Please design the plate that closes one side of a gripper head, 55 mm wide and 65.5 mm high, and supports its mechanism. Datum: the inner face, on its centre line and level with the top of the head's flange, which lies under the plate; x runs to the right as you face it, and z up.

An 8 mm pivot pin enters 11.3 mm at (15, 44) and pushes outward in x with 1,650 N. A bronze block, 11.92 mm square with 2.5 mm corners and 6 mm thick, slides on this plate at x = 8, its centre between z = 13.5 and 31.5, and presses sideways with 1,340 N. A 5 mm dowel at (-19.5, 48) stands 6 mm out of the head.

M5 screws arrive from the far side and thread into this plate: their tips lie 12.2 mm from the inner face at (±18.5, 6), 8.5 mm at (±10, 60). A cover on top is held by one M5 screw at x = -19.5, 5 mm from the inner face.

Customers' brackets have an upright 12 mm keyway, 3.5 mm deep, on the centre line and 5 mm dowels at (±13, 32.5). Make 400 a year, for greasy, dusty work.

Pin and block set the thickness. At 12 mm the pin is held over its full 11.3 mm, and the block's groove, 6.2 mm deep, still has 5.8 mm behind it.

The groove is 12 mm wide, which gives the block 0.08 mm of play, and runs from z = 7 to 38, so the block never meets its ends. Its upper corner comes within 2.7 mm of the pivot hole, but the pin pushes away from it, toward an edge 12.5 mm off.

The pivot pin locates the plate. The dowel sits in a slot 7 mm long, so it only stops rotation and doesn't fight the pin. For the same reason the foot stays 0.2 mm clear of the flange.

The cross screws thread straight into the plate. The lower two end 0.2 mm proud of it, so a bracket needs relief there. A key 12 mm wide and 3 mm high runs up the outside for brackets, with two dowel holes 4.5 mm deep, one of which leaves only 1.3 mm over the groove.

It is milled from 6061-T6 flat bar and hard anodised, since the block slides on it.

The part in build123d (millimetres):

```python
"""Side plate. Heights in the constants run up the gripper's stack from its mounting face; Z_PLATE, 90 mm up, is z = 0 of the plate."""

from build123d import *

SQUARE, CORNER = 55, 4.5
HALF = SQUARE / 2
BASE_T = 9
BARREL_L = 49
ADAPTOR_T = 16
FLANGE_T = 16
PLATE_H = 65.5
Z_BARREL = BASE_T
Z_ADAPTOR = Z_BARREL + BARREL_L
Z_BODY = Z_ADAPTOR + ADAPTOR_T
Z_PLATE = Z_BODY + FLANGE_T
LEAD = 0.3
PITCH = {3: 0.5, 4: 0.7, 5: 0.8, 6: 1, 8: 1.25}
CORE = {3: 2.5, 4: 3.3, 5: 4.2, 6: 5, 8: 6.8}
SLIP = 0.02
RUN = 0.04
PEG_HOLE = 7
STROKE = 17.5
RESERVE = 1.5  # travel that the block has left when the empty fingers meet; the play of pins and guides takes 0.9 of it
LIFT = STROKE - RESERVE
PIVOT_X = 15
Z_PIVOT = 134
PIN_D = 8
CAM_X = 8
Z_CAM = 105
BLOCK_R = 2.5
SWEEP = 0.5  # room beyond each end of the block's way
GIVE = 0.5  # the open stop yields, and lets the block run so far past it
CAM_Z = (Z_CAM - RESERVE, Z_CAM + LIFT + GIVE)
PLATE_T = 12
Y_PLATE = HALF - PLATE_T
DOWEL_D, DOWEL_X, Z_DOWEL, DOWEL_SLOT = 5, -19.5, 138, 2  # it clocks the plate in a slot
FOOT_GAP = 0.2  # the plate hangs on its pivot pin, clear of the flange
UPPER_X, Z_UPPER, FOOT_X, Z_FOOT = 10, 150, 18.5, 96
RIB_W, RIB_H = 12, 3
GUIDE_W, GUIDE_DEPTH, GUIDE_R = 12, 6.2, BLOCK_R  # the groove's corners are no rounder than the block's
GUIDE_Z = (CAM_Z[0] - GUIDE_W / 2 - SWEEP, CAM_Z[1] + GUIDE_W / 2 + SWEEP)
LOWER_X, Z_LOWER, LOWER_DEPTH = 13, 122.5, 4.5  # dowel holes for accessories
COVER_SCREW = (-19.5, 20.5)
COVER_TAP = 10
FEET, UPPERS, LOWERS = ([(side * x, z) for side in (1, -1)] for x, z in ((FOOT_X, Z_FOOT), (UPPER_X, Z_UPPER), (LOWER_X, Z_LOWER)))
TO_Y = Rot(-90, 0, 0)
FROM_Y = Rot(90, 0, 0)
ON_FLOOR, HANGING = (Align.CENTER, Align.CENTER, Align.MIN), (Align.CENTER, Align.CENTER, Align.MAX)


def drill_depth(thread, depth):
    return depth + 3 * PITCH[thread]


def sunk(d, depth, lead=LEAD):
    """A hole with a lead-in at each current location."""
    Cylinder(d / 2, depth, align=HANGING, mode=Mode.SUBTRACT)
    Cone(d / 2, d / 2 + lead, lead, align=HANGING, mode=Mode.SUBTRACT)


def tapped(thread, depth):
    """A blind tapped hole at each current location."""
    sunk(thread, depth)
    Hole(CORE[thread] / 2, drill_depth(thread, depth))


def upright(width, span, radius, foot, x=0):
    """A round-cornered opening in the XZ plane between two heights of the stack, in a piece that stands at foot."""
    with BuildSketch(Plane.XZ) as opening:
        with Locations((x, sum(span) / 2 - foot)):
            RectangleRounded(width, span[1] - span[0], radius)
    return opening.sketch


def slot(length, width, x, z, rotation=0):
    """A round-ended opening in the XZ plane."""
    with BuildSketch(Plane.XZ) as opening:
        with Locations((x, z)):
            SlotOverall(length, width, rotation=rotation)
    return opening.sketch


def guide_groove():
    return upright(GUIDE_W, GUIDE_Z, GUIDE_R, Z_PLATE, CAM_X)


def dowel_slot():
    return slot(DOWEL_D + DOWEL_SLOT, DOWEL_D + RUN, DOWEL_X, Z_DOWEL - Z_PLATE)


def on_plate(places):
    """Places of the stack on the outer face of a side plate."""
    return Locations([Pos(x, PLATE_T, z - Z_PLATE) * TO_Y for x, z in places])


def plate_features(plate):
    """The plate without its key, cross threads and accessory holes. y = 0 is the inner face, z = 0 the top of the flange."""
    with Locations((0, PLATE_T / 2, FOOT_GAP)):
        Box(SQUARE, PLATE_T, PLATE_H - FOOT_GAP, align=ON_FLOOR)
    chamfer(plate.edges().filter_by(Axis.Z).group_by(Axis.Y)[-1], CORNER)
    extrude(guide_groove(), amount=-GUIDE_DEPTH, mode=Mode.SUBTRACT)
    extrude(dowel_slot(), amount=-PEG_HOLE, mode=Mode.SUBTRACT)
    chamfer([edge for wire in plate.faces().sort_by(Axis.Y)[0].inner_wires() for edge in wire.edges()], LEAD)
    with Locations(Pos(PIVOT_X, PLATE_T, Z_PIVOT - Z_PLATE) * TO_Y, Pos(PIVOT_X, 0, Z_PIVOT - Z_PLATE) * FROM_Y):
        sunk(PIN_D + SLIP, PLATE_T)
    with Locations((COVER_SCREW[0], COVER_SCREW[1] - Y_PLATE, PLATE_H)):
        tapped(5, COVER_TAP)


with BuildPart() as plate:
    plate_features(plate)
    with Locations((0, PLATE_T + RIB_H / 2, FOOT_GAP)):
        Box(RIB_W, RIB_H, PLATE_H - FOOT_GAP, align=ON_FLOOR)  # key for accessories
    with on_plate(FEET + UPPERS):
        sunk(5, PLATE_T)
    with Locations([Pos(x, 0, z - Z_PLATE) * FROM_Y for x, z in FEET + UPPERS]):
        sunk(5, PLATE_T)
    with on_plate(LOWERS):
        sunk(DOWEL_D + RUN, LOWER_DEPTH)

result = plate.part
```
